With the cabinet door open, someone works a breaker while live brush gear runs behind it. Beside the rack's front left upright is a cable lane through which a hand could reach that gear. Close it between the side panel's top and bottom edges, so that no 12 mm finger passes there.

Datum: the upright's outer front corner; x outward, y rearward, heights from the room floor. The upright is of steel sheet, and its outer side is flat from y 3 onward. The removable side panel has its inner face at x 30. Its top and bottom edges are folded in as far as x 18.8, at heights 883.7 and 132.3.

Leads must pass at x 14, each group in a rubber grommet for a 20 mm hole with a 24 mm flange:
- 553: three of 10 mm²
- 342: three of 4 mm² and three of 1.5 mm²
- 235: three of 2.5 mm²

The only load is the push of a hand. 1,500 a year, used indoors.

The lane has to be shut to fingers but open to three groups of leads. A flat strip is enough: 1.21 mm steel, laser cut without any bend, and powder coated with the frame.

It is 28 mm wide in a lane of 30 mm, and 746 mm high. That leaves 2 mm to the side panel and 2.7 mm to each of its folded edges. The panel can still be taken off freely, and no finger gets through between those edges.

One long edge is welded to the upright's side, 3 mm behind the front, where the upright's bend has ended and the edge meets a flat face. No screws or flange are needed.

Three 20 mm holes lie on the strip's middle line and leave 4 mm of metal on each side. The grommets' 24 mm flanges therefore still lie fully on the sheet. They keep the leads off the cut edge, which would chafe their insulation. The corners are rounded to 3 mm.

CAD program (CadQuery, mm):

```python
"""Left lane cover.

x = 0 is the strip's middle line, 14 mm outside the upright's outer side, and x runs toward the upright.
y is the height above the room floor. z = 0 is the front face, 3 mm behind the upright's front, and z points to the door.
"""

import cadquery as cq

SHEET = 1.21
BODY_Z, BODY_H = 90, 824
SILL = 40
HEAD = 28
OPENING_H = BODY_H - SILL - HEAD
OPENING_Z = BODY_Z + SILL + OPENING_H / 2
GROMMET_D = 20
GRILLE_CORNER = 3
COVER_W, COVER_H = 28, OPENING_H - 10  # shuts the lane between a front upright and its side panel
POWER_PASS, STAR_PASS, FEED_PASS = 553, 342, 235  # heights of the grommets by which the leads pass it
passes = [POWER_PASS, STAR_PASS, FEED_PASS]

cover = (
    cq.Workplane("XY")
    .moveTo(0, OPENING_Z)
    .rect(COVER_W, COVER_H)
    .extrude(-SHEET)
    .edges("|Z")
    .fillet(GRILLE_CORNER)
    .faces(">Z")
    .workplane(origin=(0, 0, 0))
    .pushPoints([(0, z) for z in passes])
    .hole(GROMMET_D)
)

result = cover
```
